- Left side of a tracked robot's chassis, holding two servos and two struts.
- Datum: x rearward from the front drive axis, z up from the floor, y outward from mid-plane.
- Servos: drive axes at x 0 and 120, z 27. Cases 40.4 × 20 mm, centred 10.1 further back, fitted from below. Ears rest at y 30, with M3 holes on 49.5 × 10.
- Cross members end at y 22, x 48 and 168: tenons 8 × 6 × 1.5 at z 30, M3 threads at z 23 and 37.
- Cover underside z 55, notched for posts at x 59.1 to 74.4 and from 179.1 back; M3 screws y 26, x 1.5, 48.5, 82.5, 100 and 156.
- Strut pins: root 6 mm, y 25 to 42.15, at x 66.75 and 186.75, z 78.5. Beyond y 38, stay within 6 mm of their axes.
- Pin loads at y 45.5: 30 N up, or 11 N sideways 65 mm lower.
- Dry rooms; 10 a year.

Ten walls a year with this many openings suit filament printing in PETG. The wall is 8 mm thick, between the ears' face and the cross members.

It prints flat on its inner face. Two posts, 14.5 mm long, rise 29 mm above the wall to carry the pins. A side knock loads them most: 11 × 65 = 715 N mm. Beside the pin's seat the section modulus is 91 mm³, so the stress is at most 8 MPa, along the layers.

Round 9 mm bosses support the pins out to y 41.95 and stay inside the 6 mm limit. Their seats are reamed to 5.97 mm for a press fit.

The servo notches are 40.9 × 20.5 mm and open downward with flared mouths. Mortises locate the cross members, whose screw heads sink into 3.2 mm counterbores. The top edge has five 4 mm holes for heat-set inserts, with 2 mm of wall on each side.

The model, in OpenSCAD:

```openscad
/* Left wall, lying on its inner face: x as in the brief, y the height from the floor, z outward from the brief's y 22. */

$fn = 96;
eps = 0.01;

WHEELBASE = 120;
LEAD_IN = 0.4;
PLAY = 0.4;  // between a printed face and a true one that slides, turns or is pushed into it
TIGHT = 0.03;  // the seats of bearings and studs are reamed so much under size
M3_CLEAR = 3.4;
INSERT_WALL = 0.5;
DRILL_POINT = 0.3;  // of its diameter, at 118 degrees
INSERT_HOLE = 7.5;  // depth of the holes for heat-set inserts
BAND = 1.2;
RIB_H = 1.4;
WHEEL_R = 24.4;
AXIS_Z = WHEEL_R + BAND + RIB_H;
SERVO_L = 40.4;
SERVO_W = 20;
SERVO_AXIS = 10.1;  // output axis from the nearer end
EAR_PITCH = [49.5, 10];
SERVO_MID = SERVO_L / 2 - SERVO_AXIS;
WALL_OUT = 30;
WALL_T = 8;
WALL_FRONT = -19;
WALL_BOTTOM = 17;
WALL_TOP = 55;
POST_X = 66.75;  // post's middle, behind its drive axis
POST_L = 14.5;
POST_TOP = 84;
WALL_REAR = WHEELBASE + POST_X + POST_L / 2;
CROSS_X = 48;
CROSS_SCREW_Z = [23, 37];
CROSS_BORE = [6, 3.2];  // diameter, depth
CROSS_T = 8;
TENON_H = 6;
TENON_L = 1.5;
CROSS_Z = (CROSS_SCREW_Z[0] + CROSS_SCREW_Z[1]) / 2;
COVER_SCREW_X = [1.5, 48.5, 82.5];
DECK_SCREW_X = [100, 156];
PIN_ROOT = 6;
STUD_CHAMFER = 0.3;
END_PLAY = 0.15;  // on each side of the strut's lug, which is EYE_T thick and turns on the pin
STRUT_Y = 45.5;
PIVOT_Z = 78.5;
BOSS_D = 9;  // the pin's root runs through the boss into the post
PIN_PROUD = 0.2;
PIN_SKIN = 3;
EYE_T = 6.4;
JOURNAL_IN = STRUT_Y - EYE_T / 2 - END_PLAY;
BOSS_OUT = JOURNAL_IN - PIN_PROUD;
BOSS_END = WALL_T + BOSS_OUT - WALL_OUT;  // height of the strut bosses' ends above the inner face

// standard servo: 40.9 x 20.5 notch, holes on 49.5 x 10; origin on the drive axis
module servo_cutout() {
    w = (SERVO_L + 0.5) / 2;
    top = (SERVO_W + 0.5) / 2;
    bottom = WALL_BOTTOM - AXIS_Z;
    flare = 2 * LEAD_IN;
    translate([SERVO_MID, 0]) {
        // its mouth flares
        polygon([
            [-w - flare - eps, bottom - eps],
            [w + flare + eps, bottom - eps],
            [w, bottom + flare],
            [w, top],
            [-w, top],
            [-w, bottom + flare]
        ]);
        for (i = [-1, 1], k = [-1, 1])
            translate([i * EAR_PITCH[0] / 2, k * EAR_PITCH[1] / 2])
                circle(d = M3_CLEAR);
    }
}

module wall_profile() {
    difference() {
        union() {
            translate([WALL_FRONT, WALL_BOTTOM])
                square([WALL_REAR - WALL_FRONT, WALL_TOP - WALL_BOTTOM]);
            for (x = [0, WHEELBASE])
                translate([x + POST_X - POST_L / 2, WALL_BOTTOM])
                    square([POST_L, POST_TOP - WALL_BOTTOM]);
        }
        for (x = [0, WHEELBASE])
            translate([x, AXIS_Z])
                servo_cutout();
    }
}

// mortise and screw holes for a cross member
module cross_cutout() {
    translate([-(CROSS_T + PLAY) / 2, CROSS_Z - (TENON_H + PLAY) / 2, -eps])
        cube([CROSS_T + PLAY, TENON_H + PLAY, TENON_L + PLAY + eps]);
    for (z = CROSS_SCREW_Z)
        translate([0, z, 0]) {
            translate([0, 0, -eps])
                cylinder(d = M3_CLEAR, h = WALL_T + 2 * eps);
            translate([0, 0, WALL_T - CROSS_BORE[1]])
                cylinder(d = CROSS_BORE[0], h = CROSS_BORE[1] + eps);
        }
}

// drilled and countersunk seat of a strut pin
module pin_hole() {
    r = (PIN_ROOT - TIGHT) / 2;
    sink_r = PIN_ROOT / 2 + STUD_CHAMFER;
    rotate_extrude()
        polygon([
            [0, PIN_SKIN - DRILL_POINT * PIN_ROOT],
            [r, PIN_SKIN],
            [r, BOSS_END - (sink_r - r)],
            [sink_r + eps, BOSS_END + eps],
            [0, BOSS_END + eps]
        ]);
}

difference() {
    union() {
        linear_extrude(WALL_T)
            wall_profile();
        for (x = [0, WHEELBASE])
            translate([x + POST_X, PIVOT_Z, WALL_T / 2])
                cylinder(d = BOSS_D, h = BOSS_END - WALL_T / 2);
    }
    for (x = [0, WHEELBASE]) {
        translate([x + CROSS_X, 0, 0])
            cross_cutout();
        translate([x + POST_X, PIVOT_Z, 0])
            pin_hole();
    }
    for (x = concat(COVER_SCREW_X, DECK_SCREW_X))
        translate([x, WALL_TOP + eps, WALL_T / 2])
            rotate([90, 0, 0])
                cylinder(r = 1.5 + INSERT_WALL, h = INSERT_HOLE + eps);
}
```
